A lid for the encoder space of a servo motor. Service staff take it off to change the encoder and put it back in a machine full of coolant mist, so it has to seal again to IP65 every time.

Zero is the joint plane at the housing's rear end. The housing has a 106.4 mm bore, 7 mm deep to its seat's end, with a 1 mm lead-in. Four M3 threads, 8 mm deep, lie on a 120 mm circle at 45° to the vertical. The O-ring on hand is 104 × 1.5 mm.

Inside, a loop of thin wires comes to 0.5 mm in front of the joint plane, up to 47 mm from the axis. Leave it at least 7 mm of free depth beyond the plane. Outside, the motor's space ends 37 mm behind the plane. The encoder warms the space a little, and surface for cooling is welcome. 3,000 a year.

Resealing by hand favours an O-ring on a spigot over a flat gasket: it is squeezed by the bore, not by how evenly the screws are tightened. The spigot is 5.5 mm long and 106.34 mm across. Its groove floor of 104 mm leaves 1.2 mm for the 1.5 mm cord.

The lid is 114.4 mm across and 12 mm high with a 3 mm end wall, which leaves the wires 9 mm beyond the joint plane. Four ears reach out to the screws. They stand 14 mm high, so an M3 × 20 with its washer enters the housing by 5.5 mm.

Eleven ribs, 3 mm thick and 4.5 mm high, add cooling surface. The whole lid ends 16.5 mm behind the plane.

Ribs, ears and hollow come from one die in A380, drawn straight along the axis with 2 to 3° of draft. Only joint face, spigot and groove are turned and the ears drilled; then it is painted with these turned faces masked, as the spigot has just 0.03 mm a side in the bore and a coat of paint would fill that.

The part in build123d (millimetres):

```python
"""Rear cover."""

from functools import cache
from math import cos, radians, sin, tan
from build123d import *

FRAME = 130
CLEAR = {2.5: 2.9, 3: 3.4, 4: 4.5, 5: 5.5, 8: 9}
CORE_DRAFT = 2
SHORT_DRAFT = 3
DIE_STOCK = 0.5
LEAD_IN, CORED_LEAD_D = 0.5, 3
DIE_R = 1
NECK_D, NECK_BORE, NECK_H, NECK_PLAY = 106.4, 100, 5.5, 0.06
ORING_BORE = 104
ORING_GROOVE_W = 2.1
ORING_Z = 2.6
COVER_PCD = 120
COVER_D, COVER_H, COVER_EDGE_R, COVER_EAR_W, COVER_EAR_H = 114.4, 12, 2, 9, 14
COVER_RIBS, COVER_RIB_PITCH, COVER_RIB_T, COVER_RIB_H, COVER_RIB_D, COVER_CROWN_D = 11, 9, 3, 4.5, 110.5, 103
COVER_WALL = 3


def polar(r, angle):
    return r * cos(radians(angle)), r * sin(radians(angle))


def bolt_circle(d, count, start=0):
    return [polar(d / 2, start + k * 360 / count) for k in range(count)]


COVER_SPOTS = bolt_circle(COVER_PCD, 4, 45)


def half_section(points):
    """The half section of a turned shape, from (diameter, z) corners."""
    with BuildSketch(Plane.XZ) as section:
        Polygon(*[(d / 2, z) for d, z in points], align=None)
    return section.sketch


def downward(z):
    return Plane((0, 0, z), x_dir=(-1, 0, 0), z_dir=(0, 0, -1))


def neck(z, way):
    """A spigot that enters the encoder housing, from its tip to its root."""
    d = NECK_D - NECK_PLAY
    return [(d - 2 * LEAD_IN, z + way * NECK_H), (d, z + way * (NECK_H - LEAD_IN)), (d, z)]


def oring_groove(z):
    return half_section([(ORING_BORE, z - ORING_GROOVE_W / 2), (NECK_D, z - ORING_GROOVE_W / 2), (NECK_D, z + ORING_GROOVE_W / 2), (ORING_BORE, z + ORING_GROOVE_W / 2)])


def turned_away(profile, z):
    """All that lies between a turned outside profile and the level z."""
    return half_section([(0, z), (0, profile[0][1]), *profile, (2 * FRAME, profile[-1][1]), (2 * FRAME, z)])


def cast_neck(z, way):
    lean = 2 * NECK_H * tan(radians(SHORT_DRAFT))
    return half_section([(NECK_BORE - lean, z), (NECK_D + 2 * DIE_STOCK + lean, z), (NECK_D + 2 * DIE_STOCK, z + way * NECK_H), (NECK_BORE, z + way * NECK_H)])


def cover_room():
    lean = 2 * (NECK_H + DIE_STOCK + COVER_H - COVER_WALL) * tan(radians(SHORT_DRAFT))
    with BuildPart() as room:
        revolve(half_section([(0, -NECK_H - DIE_STOCK), (NECK_BORE, -NECK_H - DIE_STOCK), (NECK_BORE - lean, COVER_H - COVER_WALL), (0, COVER_H - COVER_WALL)]), Axis.Z)
        fillet(room.faces().sort_by(Axis.Z)[-1].edges(), 1.5)
    return room.part


@cache
def rear_cover_casting():
    root, crown = COVER_H - 1, COVER_H + COVER_RIB_H
    with BuildPart() as ribs:
        with BuildSketch(Plane.XZ) as section:
            with Locations((0, root)), GridLocations(COVER_RIB_PITCH, 0, COVER_RIBS, 1):
                Trapezoid(COVER_RIB_T, crown - root, 90 - SHORT_DRAFT, align=(Align.CENTER, Align.MIN))
            with Locations((0, root)):
                Rectangle(COVER_D, COVER_H - root, align=(Align.CENTER, Align.MIN))
            fillet([v for v in section.vertices() if abs(v.X) < COVER_D / 2 - 1], DIE_R)
        extrude(amount=COVER_D, both=True)
        revolve(half_section([(0, root), (COVER_RIB_D, root), (COVER_CROWN_D, crown + 1), (0, crown + 1)]), Axis.Z, mode=Mode.INTERSECT)
    with BuildPart() as casting:
        with BuildSketch(Plane.XY.offset(-DIE_STOCK)):
            Circle(COVER_D / 2)
        extrude(amount=COVER_H + DIE_STOCK, taper=CORE_DRAFT)
        fillet(casting.faces().sort_by(Axis.Z)[-1].edges(), COVER_EDGE_R)
        with BuildSketch(Plane.XY.offset(-DIE_STOCK)), PolarLocations((COVER_PCD - COVER_EAR_W) / 2, 4, 45):
            SlotCenterToCenter(COVER_EAR_W, COVER_EAR_W)
        extrude(amount=COVER_EAR_H + DIE_STOCK, taper=CORE_DRAFT)
        add(ribs.part)
        revolve(cast_neck(-DIE_STOCK, -1), Axis.Z)
        add(cover_room(), mode=Mode.SUBTRACT)
        with BuildSketch(downward(COVER_EAR_H)), Locations(*COVER_SPOTS):
            Circle(CORED_LEAD_D / 2)
        extrude(amount=3 * CORED_LEAD_D, taper=CORE_DRAFT, mode=Mode.SUBTRACT)
    return casting.part


with BuildPart() as cover:
    add(rear_cover_casting())
    revolve(turned_away(neck(0, -1), -2 * NECK_H), Axis.Z, mode=Mode.SUBTRACT)
    revolve(oring_groove(-ORING_Z), Axis.Z, mode=Mode.SUBTRACT)
    with Locations(*COVER_SPOTS):
        Hole(CLEAR[3] / 2)

result = cover.part
```
